The motor of a hand-held air tool is a stack that slides into an open barrel. This piece closes the barrel and clamps the stack.
- Heights are from the stack's clamped face, a flange 34.5 mm across. A 24 mm boss rises from it, and a shaft end reaches 4.8 mm.
- The barrel is 45 mm outside and ends at 7.5 mm. It is threaded M36 x 1.5 up to 4.9 mm, then bored 36.5 mm for a 33 x 1.9 O-ring.
- All the clamping force must reach the stack.
- Leaking air can put 6.2 bar under it, about 650 N.
- Turned by hand with oily gloves.
- Carries a 31 mm round label, 0.2 mm thick.
- 8,000 a year.

Teeth, a label recess and a hollow inside suit pressure die casting in A380, and 8,000 a year pays for the die. Only the spigot is turned, for its thread and ring groove.

The spigot lands on the flange while the rim still stands 0.3 mm off the barrel, so the force goes into the stack. About 3.9 mm of full thread engages. With half of that as shear area, 650 N gives 650 / 220 = 3 MPa.

The groove's floor is 33.5 mm across, which leaves 1.5 mm for the 1.9 mm ring, a squeeze of about 20 %. A 29.5 mm hollow clears the boss, and its roof stays 3.7 mm above the shaft. Eighteen teeth, 1.5 mm high with 3 degrees of draft, give a gloved hand its grip.

The part in CadQuery (millimetres):

```python
"""Cap."""

import cadquery as cq
import math

BARREL_TOP = 71
CAP_TOP = 75
BARREL_D = 45
CAP_THREAD = 36
CAP_ROOT_D = 42
CAP_TEETH = 18
TOOTH_W = 4
CAP_GAP = 0.3
CAP_CROWN = 0.7
CAP_HOLLOW = 29.5
CAP_WALL = 3
CAP_GROOVE_D = 33.5
CAP_GROOVE_W = 2.65
LABEL_D, LABEL_T = 31, 0.2
CYLINDER_Z = 35
CYLINDER_L = 24
REAR_FLANGE = 4.5
REAR_Z = CYLINDER_Z + CYLINDER_L
CAP_Z = REAR_Z + REAR_FLANGE


def chamfered(outline):
    """Corners (diameter, z) of a turned outline; a third number chamfers that corner."""
    corners = []
    for k, (d, z, *size) in enumerate(outline):
        for other in (outline[k - 1], outline[(k + 1) % len(outline)]) if size else ():
            share = size[0] / math.hypot((other[0] - d) / 2, other[1] - z)
            corners.append((d + (other[0] - d) * share, z + (other[1] - z) * share))
        corners += [] if size else [(d, z)]
    return corners


def turned(outline):
    """The solid turned about Z from an outline of (diameter, z) corners."""
    points = [(d / 2, z) for d, z in chamfered(outline)]
    return cq.Workplane("XZ").polyline(points).close().revolve(360, (0, 0), (0, 1))


CAP_RIM = BARREL_TOP + CAP_GAP - CAP_Z
CAP_H = CAP_TOP - CAP_Z


def cap_head():
    """The toothed rim with its crown and the label's recess."""
    height = CAP_H - CAP_RIM
    inset = height * math.tan(math.radians(3))
    head = turned([(0, CAP_RIM), (BARREL_D, CAP_RIM), (BARREL_D - 2 * inset, CAP_H), (0, CAP_H)])

    # The gaps between the teeth widen towards the top by the draft
    gap = CAP_ROOT_D * math.sin(math.pi / CAP_TEETH) - TOOTH_W
    root = CAP_ROOT_D / 2
    side = inset * math.hypot(1, 0.25)
    inner = gap / 2 - inset / 4 + side
    outer = gap / 2 + 0.5 + side
    notch = (
        cq.Workplane("XY", origin=(0, 0, CAP_RIM))
        .polyline([(root, -gap / 2), (root + 2, -gap / 2 - 0.5), (root + 2, gap / 2 + 0.5), (root, gap / 2)])
        .close()
        .workplane(offset=height)
        .polyline([(root - inset, -inner), (root + 2, -outer), (root + 2, outer), (root - inset, inner)])
        .close()
        .loft(ruled=True)
    )
    for k in range(CAP_TEETH):
        head = head.cut(notch.rotate((0, 0, 0), (0, 0, 1), (k + 0.5) * 360 / CAP_TEETH))

    return head.intersect(
        turned([(0, 0), (BARREL_D + 1, 0), (BARREL_D + 1, CAP_H - CAP_CROWN), (LABEL_D + 2, CAP_H), (LABEL_D + 0.6, CAP_H),
                (LABEL_D + 0.4, CAP_H - LABEL_T), (0, CAP_H - LABEL_T)])
    )


CAP_SPIGOT = [(CAP_HOLLOW, 0), (CAP_THREAD, 0, 1), (CAP_THREAD, CAP_RIM - CAP_GROOVE_W), (CAP_GROOVE_D, CAP_RIM - CAP_GROOVE_W),
              (CAP_GROOVE_D, CAP_RIM), (0, CAP_RIM), (0, 0)]
CAP_INSIDE = [(0, CAP_H - CAP_WALL), (CAP_HOLLOW - 1, CAP_H - CAP_WALL, 1), (CAP_HOLLOW, 0), (0, 0)]

cap = cap_head().union(turned(CAP_SPIGOT)).cut(turned(CAP_INSIDE))

result = cap
```
